Design the sloping strut that props a landing leg against the tank cradle of a small rocket lander. All distances run along the strut's axis from the pin at its foot. The outer face of a fork's web, 16 mm wide and square to the axis, lies at 28.5 mm. At 234 mm the end of a level steel tube, 10 mm across, meets the strut's side. At 465 mm the axis crosses that of an upright steel tube, also 10 mm across, at 43°. Where the axis enters the upright's wall, a 3 mm hole vents the strut into the upright. All three neighbours are steel, and the joints are never undone. A landing pushes along the strut with up to 2.1 kN. It works outdoors near steam, and four are needed a year.

The three neighbours are steel and the joints permanent, so I weld it, in S355 tube 10 mm across with a 2 mm wall. Buckling sets the least size. With pinned ends over 465 mm and no sideways help from the level tube, π² × 210,000 × 427/465² = 4.1 kN, about twice the load. Direct stress is only 2,100/50 = 42 MPa, with bending from the stiff joints on top. An 8 mm tube with the same wall would buckle at about 1.8 kN.

The tube is sawn square at the foot to butt on the fork's web, which leaves a ledge all round for the weld. At the head it is notched to the upright's 10 mm diameter at 43°, so the joint closes without filler in a gap. The notch's thin ears are cut back to 2 mm from the crossing point, as they would burn away under the torch. The strut needs no vent of its own: hot air leaves by the hole in the upright, and doesn't blow through the last weld.

The side has no hole or notch for the level tube, which is shaped to fit the strut. Paint goes on after welding.

CAD program (build123d, mm):

```python
"""Brace. z = 0 is where its axis crosses the upright's, and z runs down towards the foot, whose pin is at z = 465."""

import math
from build123d import *

BLOCK_H = 180
PLATE_T = 1.5
ARM_D = 25
ROD_D = 10
UPRIGHT_TOP = 760
ROD_WALL, NOTCH_BACK, WELD_VENT = 2, 2, 3  # the notches' ears are cut back; closed tubes vent into the uprights
END_PLUG_HEAD = 3
ARM_Z = BLOCK_H + PLATE_T + ARM_D / 2
ARM_SOCKET_D = 28
HUB_Z = ARM_Z - ARM_SOCKET_D / 2
BRACE_ANGLE, BRACE_FOOT_R = 47, 410  # where its axis meets the arm's
FORK_T = 2.5
FORK_REACH = 26
SEAT_D = 27
CUSHION_T = 10
CASE_PLAY = 3
BASE_H = 69
LID_H = 58
DECK_T = 0.8
TRAY_Z = HUB_Z + ARM_SOCKET_D
TRAY_TOP = TRAY_Z + PLATE_T
DECK_Z = TRAY_TOP + 2 * CUSHION_T + BASE_H + LID_H + CASE_PLAY
SEAT_Z = DECK_Z + DECK_T
SPOKE_Z = SEAT_Z + ROD_D / 2
BOTTLE_D = 175
CRADLE_PLAY = 0.5  # the band draws the uprights in by this
UPRIGHT_R = (BOTTLE_D + ROD_D) / 2 + CRADLE_PLAY
BRACE_SLOPE = math.radians(BRACE_ANGLE)
BRACE_L = (BRACE_FOOT_R - UPRIGHT_R) / math.cos(BRACE_SLOPE)
BRACE_HEAD_Z = ARM_Z + BRACE_L * math.sin(BRACE_SLOPE)
SPOKE_L = BRACE_FOOT_R - (SPOKE_Z - ARM_Z) / math.tan(BRACE_SLOPE)
UPRIGHT_L = UPRIGHT_TOP - END_PLUG_HEAD - SPOKE_Z
ROD_CUTS = {  # sawn from and to, along z; notches and vents as (height, angle to the axis, diameter)
    "brace": (NOTCH_BACK, BRACE_L - FORK_REACH - FORK_T, [(0, 90 - BRACE_ANGLE, ROD_D)], []),
    "spoke": (SEAT_D / 2 - NOTCH_BACK, SPOKE_L - NOTCH_BACK, [(0, 90, SEAT_D), (SPOKE_L, BRACE_ANGLE, ROD_D)], [(UPRIGHT_R, -90, WELD_VENT)]),
    "upright": (NOTCH_BACK, UPRIGHT_L, [(0, 90, ROD_D)], [(BRACE_HEAD_Z - SPOKE_Z - ROD_D / 2 * math.tan(BRACE_SLOPE), 90, WELD_VENT)]),
}
UP = (Align.CENTER, Align.CENTER, Align.MIN)


def boss(d, start, end, mode=Mode.ADD):
    with Locations((0, 0, start)):
        Cylinder(d / 2, end - start, align=UP, mode=mode)


def bore(d, start, end):
    boss(d, start, end, Mode.SUBTRACT)


def notched_tube(start, end, notches, vents):
    with BuildPart() as tube:
        boss(ROD_D, start, end)
        bore(ROD_D - 2 * ROD_WALL, start, end)
        for cuts, reach in ((notches, -2 * ARM_D), (vents, 0)):
            for z, angle, d in cuts:
                with Locations(Pos(0, 0, z) * Rot(0, angle, 0)):
                    bore(d, reach, 2 * ARM_D)
    return tube.part


result = notched_tube(*ROD_CUTS['brace'])
```
